The last gear in a toy robot's gearbox carries 24 mN m at about 200 rpm, 80 mN m when stalled, out through the ABS case to a push-in cross axle, 4.7 mm over arms 1.8 mm thick, that a child fits by hand. From the gearbox's middle plane along its axis, a nylon pinion (10 teeth, module 0.6, shift +0.3) lies 12.82 mm away at 1.0 to 6.0 mm and should be slowed about 3.3 times; the case bore starts at 5.4 mm, 7.1 mm wide, and narrows by 0.6° a side to the outer face at 19.9 mm; the axle's tip stops at 12.9 mm. A loose 3 mm steel pin reaches 10 mm in from the middle plane and lines the gear up with its mirrored partner beyond that plane, a 9.1 mm radius wheel turns on the pinion's axis from 6.0 mm outward, and 100,000 are made each year.

A step of 3.3 from ten teeth means 33, module 0.6. The teeth run from 1.5 to 5.2 mm, inside the pinion's width and 0.8 mm short of the wheel beside it. Acetal slides well in the ABS case and against the nylon pinion.

The gear is its own output shaft. Its 6.9 mm journal tapers with the case bore, so the play stays 0.2 mm along its whole length, and the steel pin supports the inner end. The pin's bore stops at 10.1 mm and the cross socket starts at 11.6 mm, which leaves a 1.5 mm floor between them.

The socket grips at 4.66 mm only as far as 15.4 mm and is free beyond. The axle therefore meets resistance just in its last stretch, and a child can push it home. A ring-shaped recess thins the wheel to a 2 mm web, so that thick plastic doesn't sink and pull the teeth out of round.

The part in FreeCAD (millimetres):

```python
"""Output gear."""

import math
import FreeCAD as App
import Part
from FreeCAD import Vector

PITCH = 8
PLAY = 0.1  # off each side of an element
DRAFT = 0.6
LEAD_IN = 0.3
CROSS_D = 4.76  # slides on the 4.7 axle
CROSS_GRIP_D, CROSS_LAND = 4.66, 2  # it grips only on a short land, so that a thumb pushes it on
CROSS_ARM = 1.82
PRESSURE_ANGLE = 20
MODULE_HALF = 2.5 * PITCH - PLAY
MODULE, TEETH, SHIFT, ADDENDUM, THINNING = 0.6, 33, -0.3, 0.95, 0.07
GEAR_HUB_X = (0.15, 12.5)
OUTPUT_PIN = (3, 20)  # both output gears turn on it
OUTPUT_X = (1.5, 5.2)
JOURNAL_D = 6.9
FAR = 100
TAPER = math.tan(math.radians(DRAFT))


def polar(radius, degrees):
    return Vector(radius * math.cos(math.radians(degrees)), radius * math.sin(math.radians(degrees)), 0)


def turned(*points):
    """A solid of revolution about z, from (radius, z) points."""
    corners = [Vector(r, 0, z) for r, z in points]
    profile = Part.Face(Part.makePolygon(corners + corners[:1]))
    return profile.revolve(Vector(0, 0, 0), Vector(0, 0, 1), 360)


def cone(d, z0, z1):
    """A round of diameter d at z0, which narrows by the draft toward z1."""
    height = abs(z1 - z0)
    return Part.makeCone(d / 2, d / 2 - height * TAPER, height, Vector(0, 0, z0), Vector(0, 0, z1 - z0))


def countersink(d, z):
    """The lead-in of a bore that rises from z."""
    return Part.makeCone(d / 2 + LEAD_IN, d / 2 - LEAD_IN, 4 * LEAD_IN, Vector(0, 0, z))


def cross(d, arm, z0, z1):
    along_x = Part.makeBox(d, arm, z1 - z0, Vector(-d / 2, -arm / 2, z0))
    along_y = Part.makeBox(arm, d, z1 - z0, Vector(-arm / 2, -d / 2, z0))
    return along_x.fuse(along_y).removeSplitter()


def cross_hole(z0, z1, land=0, blind=0):
    """With the middle of its gripping land at z = land. blind: -1 or 1 if the land runs on to a floor at z0 or z1."""
    r, grip = CROSS_D / 2, CROSS_GRIP_D / 2

    def side(way, end):
        if way == blind:
            return [(grip, end)]
        return [(grip, land + way * CROSS_LAND / 2), (r, land + way * (CROSS_LAND / 2 + LEAD_IN)), (r, end)]

    envelope = turned((0, z0), *reversed(side(-1, z0)), *side(1, z1), (0, z1))
    return cross(CROSS_D + 1, CROSS_ARM, z0, z1).common(envelope)


def half_tooth(radius):
    """Half the angle that an involute tooth takes at that radius, in radians."""
    angle, pitch = math.radians(PRESSURE_ANGLE), MODULE * TEETH / 2

    def involute(r):
        lean = math.acos(min(pitch * math.cos(angle) / r, 1))
        return math.tan(lean) - lean

    thick = MODULE * (math.pi / 2 + 2 * SHIFT * math.tan(angle)) - THINNING
    return thick / (2 * pitch) + involute(pitch) - involute(radius)


def gear_outline(z):
    """Involute teeth, one of them on +x."""
    pitch = MODULE * TEETH / 2
    base = pitch * math.cos(math.radians(PRESSURE_ANGLE))
    tip, root = pitch + MODULE * (ADDENDUM + SHIFT), pitch - MODULE * (1.25 - SHIFT)
    step = 360 / TEETH

    def flank(k, way):
        return [polar(r, k * step + way * math.degrees(half_tooth(r))) + Vector(0, 0, z)
                for r in (root, base, (base + tip) / 2, tip)]

    edges = []
    for k in range(TEETH):
        root1, foot1, middle1, tip1 = flank(k, -1)
        root2, foot2, middle2, tip2 = flank(k, 1)
        edges += [
            Part.LineSegment(root1, foot1).toShape(),
            Part.Arc(foot1, middle1, tip1).toShape(),
            Part.LineSegment(tip1, tip2).toShape(),
            Part.Arc(tip2, middle2, foot2).toShape(),
            Part.LineSegment(foot2, root2).toShape(),
            Part.LineSegment(root2, flank((k + 1) % TEETH, -1)[0]).toShape(),
        ]
    return Part.Face(Part.Wire(edges))


def teeth(z0, z1):
    return gear_outline(z0).extrude(Vector(0, 0, z1 - z0))


socket, bore, journal = MODULE_HALF - PITCH - 0.3, OUTPUT_PIN[0] + 2 * PLAY, JOURNAL_D / 2

gear = teeth(*OUTPUT_X)
gear = gear.cut(turned((journal, OUTPUT_X[0]), (7.5, OUTPUT_X[0]), (7.4, OUTPUT_X[1] - 2), (journal, OUTPUT_X[1] - 2)))

shaft = cone(JOURNAL_D, OUTPUT_X[1], MODULE_HALF)
shaft = shaft.makeChamfer(LEAD_IN, [e for e in shaft.Edges if e.CenterOfMass.z > MODULE_HALF - 0.01])
hub = cone(JOURNAL_D - 1, OUTPUT_X[0], GEAR_HUB_X[0])
gear = gear.fuse(shaft).fuse(hub).removeSplitter()

gear = gear.cut(cone(bore + 0.05, 0, OUTPUT_PIN[1] / 2 + PLAY))
gear = gear.cut(countersink(bore, GEAR_HUB_X[0]))
gear = gear.cut(cross_hole(socket, FAR, socket + 2.8, blind=-1))

result = gear.removeSplitter()
Part.show(result)
```
